At the nose of a quadcopter, a small camera hangs between two side pieces that also join the plates. This is the right-hand one. Positions: x forward from the aircraft's centre, height from the bottom plate's upper face, and distance from the centre plane.

- Bottom plate: M3 screws from below at x 87.5 and 94, 14.5 mm from the centre plane.
- Top plate, 32 mm up: one M3 screw at x 89.5, same distance out.
- Camera: 9 g, its side 9.5 mm from the centre plane. It pivots on an M2 x 6 screw at x 94.5, height 16.35, with a wave washer 5 mm across. Its threaded hole is 3.5 mm deep. Its lens, 15 mm across, ends 18 mm ahead of the pivot; in flight it looks between level and 45° up.
- The pilot tilts the camera by hand, and it must then stay put.
- A propeller passes outside: stay within 18 mm of the centre plane.
- Nose-first crashes are common. 3,000 aircraft are made a year.

The piece takes knocks and holds threads close to its faces, so it is milled from aluminium 7075 and anodised.

The M3 screws lie 14.5 mm out. A body 5 mm thick about that line leaves 1 mm of metal beside each thread and ends 17 mm from the centre plane, inside the limit. The camera's side is 2.5 mm further in than this body. A web of that thickness bridges the gap between heights of 6 and 25 mm, and the camera rubs on it.

A window sunk 5 mm from outside exposes the web. The M2 screw and its washer sit in there, out of the way of knocks. The screw passes 0.5 mm of washer and 2.5 mm of web and takes 3 mm of the camera's thread, so it clamps before it bottoms.

The front edge comes out to x 115 at the pivot's height and rises from there in an arc of 20.5 mm about the pivot, to x 107.7 at the top plate's underside. The lens ends at x 112.5 when level and reaches almost 114 when tilted up by 20°: with an edge at x 101.5, where the web ends, it would strike 11 to 12 mm before the cage in a nose-first crash. With the arc the cage meets a wall or the ground first, by 2.5 mm when the lens is level and by just over 1 mm when it is 20° up. A branch can still reach the lens between the two side pieces. Below the pivot the edge falls back, so a level lens still strikes first on anything that comes from more than about 20° below the nose. A corner at mid-height wouldn't do: with the camera 45° up the aircraft flies nose down, and the lens would still strike first. The arc is in the 5 mm body alone, so that the web stays out of the picture and 24 mm stay free between the two bodies for the pilot's finger. It adds about 5 g to the piece. The outer edges have a 0.5 mm bevel. The web also has an upright slot below the pivot.

CAD program (build123d, mm):

```python
"""Right cage: the left one mirrored. z = 0 is its outer face, 17 mm from the centre plane, and its web lies toward -z."""

from build123d import *

BUTTON_HEAD = 1.65                  # the aircraft stands on the M3 heads under the bottom plate
BOTTOM_T = 3
ARM_T = 6
MID_T = 3
POST_L = 23
BOTTOM_Z = BUTTON_HEAD
ARM_Z = BOTTOM_Z + BOTTOM_T
MID_Z = ARM_Z + ARM_T
DECK_Z = MID_Z + MID_T
TOP_Z = DECK_Z + POST_L
BAY_H = TOP_Z - ARM_Z               # between the plates: the cage's height
M2_HOLE = 2.2
M3_CORE = 2.5
CORNER_R = 1.3                      # a little over the end mill's radius
CAGE_X = 89.5
CAGE_FOOT_X = (87.5, 94)
CAGE_T, CAGE_WEB, CAGE_BEVEL = 5, 2.5, 0.5
CAGE_FRONT = [(115, 16.35), (113, 25.2), (107.74, BAY_H)]      # an arc of 20.5 about the camera's pivot: it strikes before the lens
CAGE_EDGE = [(84, 0), (97.5, 0), CAGE_FRONT[0], CAGE_FRONT[2], (85, BAY_H), (85, 25.5), (88.3, 19.5), (88.3, 12.5), (84, 8)]
CAGE_WINDOW = [(90.3, 5), (95.6, 5), (98.7, 18), (92.2, 28), (91.7, 15)]
CAGE_BOSS, CAGE_HOLLOW_R = (6, 25), 5      # between these heights the web stands in as far as the camera's side
CAGE_WEB_END = 101.5                # the web stays behind the lens's front, out of the picture
CAGE_SLOT_AT, CAGE_SLOT_L, CAGE_SLOT_W = (93.8, 10.3), 5.5, 2.6
CAGE_THREAD, CAGE_DRILL = 6.3, 8
CAMERA_X = 94.5
CAMERA_Z = 21


def outline(points, radius=0.0):
    """A polygon with its corners rounded."""
    area = sum(a[0] * b[1] - a[1] * b[0] for a, b in zip(points, points[1:] + points[:1]))
    with BuildSketch() as shape:
        Polygon(*(points if area > 0 else points[::-1]), align=None)
        if radius:
            fillet(shape.vertices(), radius)
    return shape.sketch


def cage_outline():
    with BuildSketch() as shape:
        with BuildLine():
            Polyline(*CAGE_EDGE[3:], *CAGE_EDGE[:3])
            ThreePointArc(*CAGE_FRONT)
        make_face()
        corner = [shape.vertices().sort_by_distance((*point, 0))[0] for point in CAGE_EDGE]
        fillet(corner[6:8], CAGE_HOLLOW_R)
        fillet([shape.vertices().sort_by_distance(v.center())[0] for v in corner[:6] + corner[8:]], 1)
    return shape.sketch


def make_left_cage():
    """In the frame's x; y is the height above the bottom plate, z = 0 the outer face, and the web lies toward +z."""
    with BuildPart() as cage:
        extrude(cage_outline(), CAGE_T + CAGE_WEB)
        with BuildSketch(Plane.XY.offset(CAGE_T)), Locations((CAGE_WEB_END, sum(CAGE_BOSS) / 2)):
            Rectangle(2 * BAY_H, 2 * BAY_H)
            Rectangle(BAY_H, CAGE_BOSS[1] - CAGE_BOSS[0], align=(Align.MAX, Align.CENTER), mode=Mode.SUBTRACT)
        extrude(amount=CAGE_WEB, mode=Mode.SUBTRACT)
        extrude(outline(CAGE_WINDOW, CORNER_R), CAGE_T, mode=Mode.SUBTRACT)
        chamfer(cage.faces().sort_by(Axis.Z)[0].edges(), CAGE_BEVEL)
        with BuildSketch():
            with Locations((CAMERA_X, CAMERA_Z - ARM_Z)):
                Circle(M2_HOLE / 2)
            with Locations(CAGE_SLOT_AT):
                SlotOverall(CAGE_SLOT_L, CAGE_SLOT_W, rotation=90)
        extrude(amount=CAGE_T + CAGE_WEB, mode=Mode.SUBTRACT)
        with Locations(Plane((CAGE_X, BAY_H, CAGE_T / 2), z_dir=(0, 1, 0)), *(Plane((x, 0, CAGE_T / 2), z_dir=(0, -1, 0)) for x in CAGE_FOOT_X)):
            Hole(3 / 2, CAGE_THREAD)
            Hole(M3_CORE / 2, CAGE_DRILL)
    return cage.part


left = make_left_cage()
with BuildPart() as cage:
    add(left)
    mirror(about=Plane.XY, mode=Mode.REPLACE)

result = cage.part
```
